- Passes the force of a storage spring to the crank that it drives, in the snap mechanism of a transfer switch.
- Spring: wire 5 mm, 28 mm outside, 18 mm inside, ground ends, 100 N/mm, free length 55.5 mm, solid at about 36.3 mm.
- A flat steel guide, 15.5 x 6.35 mm, runs through the spring. The part slides about 10.4 mm along it at every throw and must stay square on it.
- The crank's two cheeks straddle the guide. Each is 4.76 mm thick, their inner faces are 11 mm apart, and their tips are rounded to 7.5 mm radius. The tips are round about the crank pin, which the guide keeps central, so at every throw they turn through about 95° and slide on the part in one place.
- At dead centre 43 mm remain between the spring's far end and the tips, for spring and part together.
- Load there: about 1.5 kN. The spring must stay centred.
- 5,000 changeovers, greased, to 50 °C.
- Annual quantity 3,000.

The part is a small flanged disc, so it is turned from C45 bar, and its slot is then milled and broached.

The flange is 28 mm across, like the spring, and 2.6 mm thick. At dead centre that leaves 43 − 2.6 = 40.4 mm for the spring, which is 4.1 mm clear of solid and gives 100 x (55.5 − 40.4) = 1,510 N.

The cheeks touch it along two short lines. Each carries 755 N over 4.76 mm on a 7.5 mm radius, a contact pressure of 0.418 x √(755 x 210,000 / (4.76 x 7.5)) = 880 N/mm². Soft C45 would be dented, so the seat is hardened.

A spigot of 17.8 mm centres the end coil with 0.2 mm of play. It is 4.5 mm long, less than one wire, so it stays inside the first coil. A 0.3 mm chamfer leads it in.

The slot measures 15.8 x 6.65 mm, 0.3 mm more than the guide each way. It runs through flange and spigot, and this 7.1 mm of length keeps the seat from tipping.

The slot's corners are broached to a radius of 0.2 mm. The guide has sharp edges, and a radius of 0.5 mm would leave them only 0.005 mm of room, so that the seat could bind. With 0.2 mm they have 0.15 x √2 − 0.2 x (√2 − 1) = 0.13 mm.

Such tight corners can crack in hardening, and the spigot's wall beside them is only 0.39 mm thick, or 0.09 mm at its chamfered end. The seat is therefore quenched in oil, which is milder than water, and the first hardened parts are checked there for cracks.

The part in CadQuery (millimetres):

```python
"""Spring seat. It slides on the guide and bears on the round tips of both cheeks. Its spigot centres the spring's end coil."""

import cadquery as cq

SLIP = 0.3
BUSH_LEAD = 0.3
GUIDE = 6.35
GUIDE_WIDTH = 15.5
SEAT_THICK, SPIGOT, SPIGOT_PLAY = 2.6, 4.5, 0.2
SEAT_SLOT = dict(width=GUIDE_WIDTH + SLIP, height=GUIDE + SLIP, corner=0.2)  # corners of 0.5 would bind on the guide's sharp edges
STORAGE_SPRING = dict(outside=28, wire=5)  # 470 to 1500 N, 10.2 J; pre-set, ends ground


slot = (
    cq.Workplane("XY")
    .box(SEAT_SLOT["width"], SEAT_SLOT["height"], 2 * SPIGOT)
    .edges("|Z")
    .fillet(SEAT_SLOT["corner"])
)

result = (
    cq.Workplane("XY")
    .circle(STORAGE_SPRING["outside"] / 2)
    .extrude(SEAT_THICK)
    .faces(">Z")
    .edges()
    .chamfer(BUSH_LEAD)
    .faces("<Z")
    .workplane()
    .circle((STORAGE_SPRING["outside"] - 2 * STORAGE_SPRING["wire"] - SPIGOT_PLAY) / 2)
    .extrude(SPIGOT)
    .faces("<Z")
    .edges()
    .chamfer(BUSH_LEAD)
    .cut(slot)
)
```
